An indoor robot's second floor closes its chassis and carries its power electronics. Datum: robot's axis, y forward, underside 206 mm up.

- M6 screws pass through to pillars (±166, ±102), (0, ±130), posts (±146, ±60) and stop posts (±122.5, 37).
- Spring seats, M5: (±122.5, 0). Spring plungers, M16 x 1, adjustable: (±122.5, -31).
- Cover band, M4: radius 219, at 20, 65, 115, 160 degrees and opposite.
- Service bracket, M5 with nuts: (±40, 197). Lidar, M4: (±46, 146 and 174).
- Units, M4, spacing and centre: 142 x 70 (0, -5); 56 (-95, -102); 70 (-85, -152); 36 (-102, -68); 118 (0, 76). Board, M3: 100 x 74 (65, -125).
- Grommets: 30 mm at (±96, 36), (-30, -128); 60 mm at (±75, 120).
- Load: 385 N up at one stop post.
- Radius up to 231 mm. Keep it light.
- 1,500 a year.

A flat laser-cut disc of 4 mm S235, 230 mm in radius, does the whole job without a bend. Its thickness gives M4 screws one diameter of thread and the M16 x 1 plungers four turns, which a locknut then secures. Screws that pass on into pillars and posts get clearance holes. Zinc plating protects it.

The worst load is the stop post's 385 N. Between the pillars, 204 mm apart, it makes 385 x 139 x 65 / 204 = 17 N m. About 130 mm of plate width carries that, so the stress is near 49 MPa.

Where nothing is screwed down, four windows with 10 mm corners take out about 0.6 kg: 116 x 80 and 84 x 40 mm under the driver and the small battery, 56 x 44 mm under the lidar, and 130 x 30 mm near the rear edge.

CAD program (CadQuery, mm):

```python
"""Deck."""

import math
import cadquery as cq

SIDES = (-1, 1)
CLEAR = {3: 3.4, 4: 4.5, 5: 5.5, 6: 6.6}  # clearance holes, ISO 273 medium
BAND_SCREW_R = 219
BAND_SCREW_ANGLES = (20, 65, 115, 160)
DECK_Z, DECK_T, DECK_R = 206, 4, 230
DECK_TOP = DECK_Z + DECK_T
SWING_X = 140.5
SWING_T = 8
CARRIER_W = 28
CARRIER_X = SWING_X - (SWING_T + CARRIER_W) / 2
PLUNGER_D = 16
PLUNGER_Y = -31
BUMP_STOPS = [(s * CARRIER_X, 37) for s in SIDES]
MID_PILLAR_Y = 130
PILLARS = [(sx * 166, sy * 102) for sx in SIDES for sy in SIDES] + [(0, s * MID_PILLAR_Y) for s in SIDES]
SERVICE_SCREWS = [(-40, 197), (40, 197)]
CABLE_WAY_D = 30
AIR_WAY_D = 60
DECK_WAYS, AIR_WAYS = [(-96, 36), (96, 36), (-30, -128)], [(-75, 120), (75, 120)]
DECK_WINDOWS = [(0, -5, 116, 80), (0, 77, 84, 40), (0, 166, 56, 44), (0, -191, 130, 30)]  # centre and size; they lighten it
POST_X = 146
POST_Y = 60
POSTS = [(sx * POST_X, sy * POST_Y) for sx in SIDES for sy in SIDES]
MID_TOP = 338
LIDAR_Y = 160
LIDAR_FOOT_X = 46
POWER_BOARD = (110, 84)
BOARD_EDGE = 5
POWER_BOARD_AT = (65, -125)
UNITS = {"Servo driver": ((0, -5), DECK_TOP, (128, 97, 31), (142, 70)), "Contactor": ((-95, -102), DECK_TOP, (42, 32, 40), (56, 0)),
         "Fuse holder": ((-85, -152), DECK_TOP, (56, 24, 22), (70, 0)), "Computer": ((-45, 70), MID_TOP, (130, 120, 46), (144, 90)),
         "Router": ((82, 65), MID_TOP, (56, 90, 24), (70, 0)), "Precharge resistor": ((-102, -68), DECK_TOP, (24, 14, 14), (36, 0)),
         "Reserve pack": ((0, 76), DECK_TOP, (104, 54, 18), (118, 0))}
DECK_UNITS = [name for name, unit in UNITS.items() if unit[1] == DECK_TOP]


def polar(r, angle):
    return r * math.cos(math.radians(angle)), r * math.sin(math.radians(angle))


def grid(dx, dy, centre=(0, 0)):
    return [(centre[0] + sx * dx / 2, centre[1] + sy * dy / 2) for sx in SIDES for sy in (SIDES if dy else (0,))]


def board_holes(size, centre=(0, 0)):
    return grid(size[0] - 2 * BOARD_EDGE, size[1] - 2 * BOARD_EDGE, centre)


BAND_SCREWS = [polar(BAND_SCREW_R, a) for a in BAND_SCREW_ANGLES]


def both_halves(points):
    return points + [(-x, -y) for x, y in points]


SPRINGS, PLUNGERS = grid(2 * CARRIER_X, 0), grid(2 * CARRIER_X, 0, (0, PLUNGER_Y))
LIDAR_FEET = grid(2 * LIDAR_FOOT_X, 28, (0, LIDAR_Y))


def unit_holes(*names):
    return [p for name in names for p in grid(*UNITS[name][3], UNITS[name][0])]


deck = (
    cq.Workplane("XY", origin=(0, 0, DECK_Z))
    .circle(DECK_R)
    .extrude(DECK_T)
    .faces(">Z")
    .workplane()
    .pushPoints(PILLARS + POSTS + BUMP_STOPS).hole(CLEAR[6])
    .pushPoints(SPRINGS).hole(5)
    .pushPoints(PLUNGERS).hole(PLUNGER_D)
    .pushPoints(SERVICE_SCREWS).hole(CLEAR[5])
    .pushPoints(both_halves(BAND_SCREWS) + LIDAR_FEET + unit_holes(*DECK_UNITS)).hole(4)
    .pushPoints(board_holes(POWER_BOARD, POWER_BOARD_AT)).hole(3)
    .pushPoints(DECK_WAYS).hole(CABLE_WAY_D)
    .pushPoints(AIR_WAYS).hole(AIR_WAY_D)
)

for x, y, *size in DECK_WINDOWS:
    window = cq.Workplane("XY", origin=(x, y, DECK_Z)).rect(*size).extrude(DECK_T).edges("|Z").fillet(10)
    deck = deck.cut(window)

result = deck
```
